A stack of fibre cassettes is clamped under its cover by this nut, turned with bare fingers on a fixed M5 x 0.8 stud. With the cover's top as datum, the stud's tip stands 12.5 mm above it when two cassettes are fitted but 3.5 mm below it when there are four, and the same nut must serve both; the bore round the stud is 8.5 mm wide through cover and cassettes, the cassette's boss under the cover is 12 mm across, and with four cassettes there is 7.5 mm of free height above the cover. The drawer works from -40 to 80 °C, and 4,000 nuts a year are needed.

With four cassettes the stud ends below the cover, so the thread has to go down to it. I put a shank 8 mm across and 10 mm long under the head; it enters the 8.5 mm bore and finds 6.5 mm of thread. With two cassettes the stud passes right through, so the M5 thread runs the full 16 mm. The cost is time: the nut then needs 28 turns to come off.

The head is 20 mm across and 6 mm high, inside the 7.5 mm available, with 20 shallow flutes for grip. Its underside is cored 4 mm deep between hub and rim, to avoid a thick lump that would sink in the mould. The 10 mm hub bears above the cassette's boss, where the clamping force goes straight down; the rim touches the cover at the same level.

PA6 is tough and runs well on a steel thread. The nut is moulded with a cored hole, then drilled and tapped, which avoids an unscrewing mould.

CAD program (CadQuery, mm):

```python
"""Finger nut."""

from math import radians, tan
import cadquery as cq

NUT_D, NUT_H, HUB_D, FLUTES = 20, 6, 10, 20
SHANK_D, SHANK_L = 8, 10  # the nut reaches down into the stack, so that the same stud clamps two to four cassettes
STUD_M = 5
DRAFT = 1


def slope(height, degrees):
    return height * tan(radians(degrees))


def turned(*profile):
    """A round part from its half section (r, z)."""
    return cq.Workplane("XZ").polyline(profile).close().revolve(360, (0, 0, 0), (0, 1, 0))


def nut_hollow():
    # The cored underside
    return turned((HUB_D / 2, 0), (NUT_D / 2 - 2.2, 0), (NUT_D / 2 - 2.3, NUT_H - 2), (HUB_D / 2 + 0.1, NUT_H - 2))


flute = cq.Solid.makeCone(1, 1 + slope(NUT_H, DRAFT), NUT_H)
flutes = (
    cq.Workplane("XY")
    .polarArray(NUT_D / 2 + 0.5, 180 / FLUTES, 360, FLUTES)
    .eachpoint(lambda loc: flute.moved(loc))
)
shank = turned((0, 0), (SHANK_D / 2, 0), (SHANK_D / 2 - 0.1, 0.5 - SHANK_L), (SHANK_D / 2 - 0.5, -SHANK_L), (0, -SHANK_L))

nut = (
    turned((0, 0), (NUT_D / 2, 0), (NUT_D / 2 - slope(NUT_H, DRAFT), NUT_H), (0, NUT_H))
    .faces(">Z")
    .edges()
    .fillet(0.6)
    .cut(flutes)
    .cut(nut_hollow())
    .union(shank)
    .faces(">Z")
    .workplane(origin=(0, 0, NUT_H))
    .hole(STUD_M)
)

result = nut
```
